- Guides and supports the upper run of a rubber track between its drive sprocket and its outer idler.
- Datum: the seats' common plane, with distances measured back from the outer idler's axle.
- Seats: an M4 thread at 28 mm, on the middle line; a 4 mm plate with two M4 clearance holes at 238 mm, ±14 mm from the middle.
- The track's inner face runs 27.3 mm above the seats at up to 2.2 m/s. Lugs 18 mm wide hang 5 mm below it in the middle. Guide horns hang 4 mm down, from 17 mm outward on both sides.
- Room: from the axle back to 400 mm. The idler's discs stand 21 mm either side of the middle.
- Load: an obstacle pressing on the run with up to 560 N.
- Grit and water, no lubrication.
- Quantity: 240 a year.

Rubber slides on this rail at 2.2 m/s with no grease, so it is HDPE: slippery, indifferent to water and easy to mill. It comes from plate in two set-ups.

It is 377 mm long and 27 mm deep, which leaves 0.3 mm under the track. A channel 5.5 mm deep and 19 mm wide lets the lugs pass with 0.5 mm on each side. It flares to 23 mm at both ends, to catch lugs that arrive off line. The running face is 32 mm wide, 1 mm inside the horns on each side. Two strips of 6.5 mm carry the track; under one 22 mm cleat, 560 N presses them with 2 MPa.

Below, the rail narrows to 24 mm. At the rear seat it widens to 39 mm, to hold two M4 threads; a second such boss stands near the rear end. The front screw's head is sunk deep below the channel, out of the lugs' way.

In HDPE alone, the rear end would be too weak. The second boss rests on nothing, so the rail overhangs the rear seat's plate, which ends at 255 mm, by 136 mm. There, 560 N at the rail's end make 76 N m. That would put 33 MPa on plain HDPE, which yields at about 25 MPa; the end would sink onto the sprocket. So a bar of anodised aluminium 7075-T6, 16 mm wide and 12 mm deep, is let into the underside over the full length, flush with the seats. Its groove is 0.2 mm wider. The bar alone bears the load with 198 MPa, of the 500 MPa at which it yields, and sags by 8 mm; the sprocket is 14 mm below. The front screw, an M4x20, passes through a 4.5 mm hole in the bar and reaches 6 mm into the seat's thread. Its counterbore is 7.5 mm deep; at 9.5 mm it would reach down to the bar and leave the head nothing of the rail to hold. The head clamps rail and bar together through 2 mm of HDPE. A countersunk M4x20 screw from below holds the bar at 376 mm, with 8 mm of its thread in the rail.

The part in CadQuery (millimetres):

```python
"""Top rail."""

import cadquery as cq

PITCH = {4: 0.7}
CLEARANCE = {4: 4.5}
COUNTERBORE = {4: 8}
LUG_WIDE = 18
TOP_RAIL_DEEP = 27
RAIL_HALF = 12
RUNNER_HALF, RUNNER_DEEP, CHANNEL, BOSS_WIDE = 16, 10, 5.5, 39  # a rail's running face under the track
POST_AT, HORN_AT, TOP_BOSS_AT, POST_SCREWS_Z = -238, -28, -376, (-14, 14)  # along the top run
BAR_HALF, BAR_DEEP, BAR_PLAY = 8, 12, 0.1  # an aluminium bar in the underside bears the load on the overhanging end


def level(z):
    return cq.Workplane("XY", origin=(0, 0, z))


def slide_rail(start, end, deep, bosses):
    """A rail on z = 0, with a channel in its top for the track's lugs."""
    middle, length = (start + end) / 2, end - start
    floor = deep - CHANNEL
    rail = level(floor).center(middle, 0).rect(length, 2 * RUNNER_HALF).extrude(CHANNEL)
    for half, low in ((RAIL_HALF, 0), (RUNNER_HALF, deep - RUNNER_DEEP)):
        lugs = level(low).pushPoints([(x, 0) for x in bosses]).slot2D(BOSS_WIDE, 20, 90).extrude(floor - low)
        layer = (
            level(low)
            .center(middle, 0)
            .rect(length, 2 * half)
            .extrude(floor - low)
            .union(lugs)
            .edges("|Z")
            .filter(lambda e: abs(abs(e.Center().y) - half) < 0.01 and start + 1 < e.Center().x < end - 1)
            .fillet(4.5)
        )
        rail = rail.union(layer)

    # flared at both ends
    side = [
        (start, LUG_WIDE / 2 + 2.5),
        (start + 12, LUG_WIDE / 2 + 0.5),
        (end - 12, LUG_WIDE / 2 + 0.5),
        (end, LUG_WIDE / 2 + 2.5),
    ]
    channel = level(floor).polyline([(x, -y) for x, y in side] + side[::-1]).close().extrude(CHANNEL)
    return rail.cut(channel)


def make_top_rail():
    start, end = TOP_BOSS_AT - 15, HORN_AT + 14
    floor = TOP_RAIL_DEEP - CHANNEL
    rail = slide_rail(start, end, TOP_RAIL_DEEP, (TOP_BOSS_AT, POST_AT))

    # groove for the bar
    groove = level(0).center((start + end) / 2, 0).rect(end - start, 2 * (BAR_HALF + BAR_PLAY)).extrude(BAR_DEEP)
    rail = rail.cut(groove)

    # leaves 2 under the head
    rail = (
        rail.copyWorkplane(level(floor))
        .pushPoints([(HORN_AT, 0)])
        .cboreHole(CLEARANCE[4], COUNTERBORE[4], floor - BAR_DEEP - 2)
    )

    post_screws = [(POST_AT, z) for z in POST_SCREWS_Z]
    for diameter, depth in ((4, 14), (round(4 - PITCH[4], 1), 14 + 3 * PITCH[4])):
        rail = rail.cut(level(0).pushPoints(post_screws).circle(diameter / 2).extrude(depth))

    # for the bar's rear screw
    return rail.cut(level(BAR_DEEP).center(TOP_BOSS_AT, 0).circle(4 / 2).extrude(floor - BAR_DEEP))


result = make_top_rail()
```
